- Insulates the coil ends from a stepper motor's stator, one at each end: 20,000 a year.
- Datum: the stator's end face and axis. Eight poles, 45° apart, have necks 5.5 mm wide between 19.6 and 24.8 mm from the axis. Film 0.25 mm thick lines the slots and stands out 0.9 mm.
- Each coil lies between 20.1 and 23.9 mm from the axis and builds up 2.7 mm. Its turns mustn't slip inward or outward.
- A 34.84 mm rotor passes through. Each end bell's bearing hub stands inside the part, round the same axis: 36.4 mm across at 5 mm above the face, and slightly less below.
- The end bells leave an octagon 25.3 mm to its flats, 6.7 mm high.
- At the rear end, a 1.2 mm circuit board lies 5 mm above the face and must fit only one way. Sixteen barbed 0.8 mm pins join coils to board, two a pole, 22.8 mm out and 7.9 mm to each side of the pole's centre line.
- The winding reaches about 100 °C, and the pins are soldered.

Glass-filled nylon insulates, stands the winding's heat and holds pressed pins while they are soldered. The many small walls call for injection moulding.

A 1 mm cap covers each pole, so the film ends just below its top. Guards from 18.7 to 19.9 mm and an outer rim from 24 to 25 mm stand 5 mm high. Between them the coil, 3.7 mm high with its cap, can't slip either way. The 37.2 mm bore clears the bells' hubs by at least 0.4 mm a side, and the rotor by more.

In each slot's corner a block reaches 2 mm down inside the film and centres the part. The same blocks hold the pins, in holes 3 mm deep. The rim's top carries the circuit board, and one post, 1.2 mm high, keys it.

The same moulding serves both ends; at the front, holes and post stay unused, and the post still ends 0.5 mm below the bell. The mould parts on top of the caps. From there the sides of the caps, rim, guards, blocks and post narrow by at least 0.5 degrees: straight ones, above all the 5.2 mm high blocks, would drag and stick in the mould. The draft only takes material off, so nothing fits tighter; the blocks' feet lose 0.03 mm a side, which eases them into the slots. Only the pin holes are straight, to grip the pins over their whole depth.

The part in build123d (millimetres):

```python
"""Coil insulator. A cap on z = 0 for each pole; rim and guards hold the coil ends and carry the connection board, which one post keys."""

import math
from build123d import *

BELL_POCKET_R = 2
POLES = 8
BORE_D = 35
YOKE = 24.8  # axis to the flat behind each pole
POLE_WIDE, SHOE_BACK, SHOE_TIP_R = 5.5, 19.6, 19.4
SLOT_MOUTH, SLOT_R = 2, 0.5
LINER_PLAY = 0.03
LINER_THICK = 0.25
PLATE_THICK, PLATE_BORE_R, INSULATOR_DRAFT = 1, 18.6, 0.5
RIM_IN, RIM_OUT, RIM_HIGH = 24, 25, 5
GUARD_THICK, GUARD_WIDE, KEY_POST = 1.3, 11.4, (0.9, 2)
BLOCK_FROM, BLOCK_HIGH, BLOCK_DEEP = (21.8, 6.8), 3.2, 2  # in each slot's corner: it centres the insulator and holds two pins
PIN_D = 0.8
PIN_DEEP = 3
PIN_AT = (22.8, 7.9)
RING_THICK = 1.2
POLE_STEP = 360 / POLES
DOWN = (Align.CENTER, Align.CENTER, Align.MAX)


def polar(r, angle):
    return r * math.cos(math.radians(angle)), r * math.sin(math.radians(angle))


def turned(point, angle):
    """The point, turned about the axis."""
    c, s = polar(1, angle)
    return point[0] * c - point[1] * s, point[0] * s + point[1] * c


def lean(height, angle):
    return height * math.tan(math.radians(angle))


def level(z):
    return Plane.XY.offset(z)


def octagon(to_flat, radius, more=0):
    """Its flat toward -y lies further out by more."""
    with BuildSketch(mode=Mode.PRIVATE) as shape:
        Rectangle(2 * to_flat, 2 * to_flat, rotation=POLE_STEP)
        with Locations((0, -more / 2)):
            Rectangle(2 * to_flat, 2 * to_flat + more, mode=Mode.INTERSECT)
        fillet(shape.vertices(), radius)
    return shape.sketch


def slot_corners(inset=0.0, mouth_from=BORE_D / 2 - 1):
    """One winding slot, lying along +x, from its mouth round and back; inset moves its walls inward."""
    half = POLE_STEP / 2
    tip = Vector(math.sqrt(SHOE_TIP_R**2 - (SLOT_MOUTH / 2) ** 2), -SLOT_MOUTH / 2)
    root = Vector(turned((SHOE_BACK, POLE_WIDE / 2), -half))
    back = (root - tip).normalized()
    tip, root = (p + Vector(-back.Y, back.X) * inset for p in (tip, root))
    side = Vector(turned((0, POLE_WIDE / 2 + inset), -half))
    across = Vector(polar(1, 90 - half))
    root += back * ((side - root).dot(across) / back.dot(across))
    tip += back * ((inset - SLOT_MOUTH / 2 - tip.Y) / back.Y)
    wall = [(mouth_from, tip.Y), (tip.X, tip.Y), (root.X, root.Y), turned((YOKE - inset, POLE_WIDE / 2 + inset), -half)]
    return [*wall, ((YOKE - inset) / polar(1, half)[0], 0), *[(x, -y) for x, y in reversed(wall)]]


def slot(inset=0.0, radius=SLOT_R):
    with BuildSketch(mode=Mode.PRIVATE) as shape:
        Polygon(*slot_corners(inset), align=None)
        fillet(shape.vertices(), radius)
    return shape.sketch


PINS = [[turned((PIN_AT[0], side * PIN_AT[1]), k * POLE_STEP) for side in (-1, 1)] for k in range(POLES)]

# The mould parts on top of the caps; all sides narrow away from there.
with BuildPart() as gap:  # between two caps
    for z in (0, PLATE_THICK):
        with BuildSketch(level(z)):
            add(slot(-lean(PLATE_THICK - z, INSULATOR_DRAFT)))
    loft()
with BuildPart() as block:
    for z in (-BLOCK_DEEP, PLATE_THICK, BLOCK_HIGH):
        less = lean(abs(z - PLATE_THICK), INSULATOR_DRAFT)
        back = RIM_IN + 0.5 - less
        corner = [turned((x, BLOCK_FROM[1] + less), -POLE_STEP / 2) for x in (BLOCK_FROM[0] + less, back)]
        with BuildSketch(level(z)) as outline:
            Polygon(*corner, (back / polar(1, POLE_STEP / 2)[0], 0), *[(x, -y) for x, y in reversed(corner)], align=None)
            fillet(outline.vertices(), 0.3)
            add(Rot(0, 0, POLE_STEP / 2) * octagon(YOKE - 2 * LINER_PLAY - LINER_THICK - 0.05 - less, SLOT_R), mode=Mode.INTERSECT)
    loft(ruled=True)
with BuildPart() as insulator:
    for z in (0, PLATE_THICK):  # caps
        with BuildSketch(level(z)):
            add(octagon(YOKE - 0.1 - lean(PLATE_THICK - z, INSULATOR_DRAFT), BELL_POCKET_R))
    loft()
    with Locations((0, 0, PLATE_THICK)):
        Cone(PLATE_BORE_R + lean(PLATE_THICK, INSULATOR_DRAFT), PLATE_BORE_R, PLATE_THICK, align=DOWN, mode=Mode.SUBTRACT)
    with PolarLocations(0, POLES, start_angle=POLE_STEP / 2):
        add(gap.part, mode=Mode.SUBTRACT)
    with BuildSketch(level(PLATE_THICK)):  # rim
        add(octagon(RIM_OUT, BELL_POCKET_R))
        add(octagon(RIM_IN, SLOT_R), mode=Mode.SUBTRACT)
    extrude(amount=RIM_HIGH - PLATE_THICK, taper=INSULATOR_DRAFT)
    with BuildSketch(level(PLATE_THICK)):  # guards
        Circle(PLATE_BORE_R + GUARD_THICK)
        Circle(PLATE_BORE_R + 0.1, mode=Mode.SUBTRACT)
        with PolarLocations(PLATE_BORE_R, POLES, start_angle=POLE_STEP / 2):
            Rectangle(6, math.radians(POLE_STEP) * PLATE_BORE_R - GUARD_WIDE, mode=Mode.SUBTRACT)
    extrude(amount=RIM_HIGH - PLATE_THICK, taper=INSULATOR_DRAFT)
    with PolarLocations(0, POLES, start_angle=POLE_STEP / 2):  # blocks, which reach down into the lined slots
        add(block.part)
    with Locations(*[(x, y, BLOCK_HIGH) for pair in PINS for x, y in pair]):
        Cylinder(PIN_D / 2, PIN_DEEP, align=DOWN, mode=Mode.SUBTRACT)
    with BuildSketch(level(RIM_HIGH)):
        with Locations(((RIM_IN + RIM_OUT) / 2, 0)):
            RectangleRounded(*KEY_POST, 0.4)
    extrude(amount=RING_THICK, taper=INSULATOR_DRAFT)

result = insulator.part
```
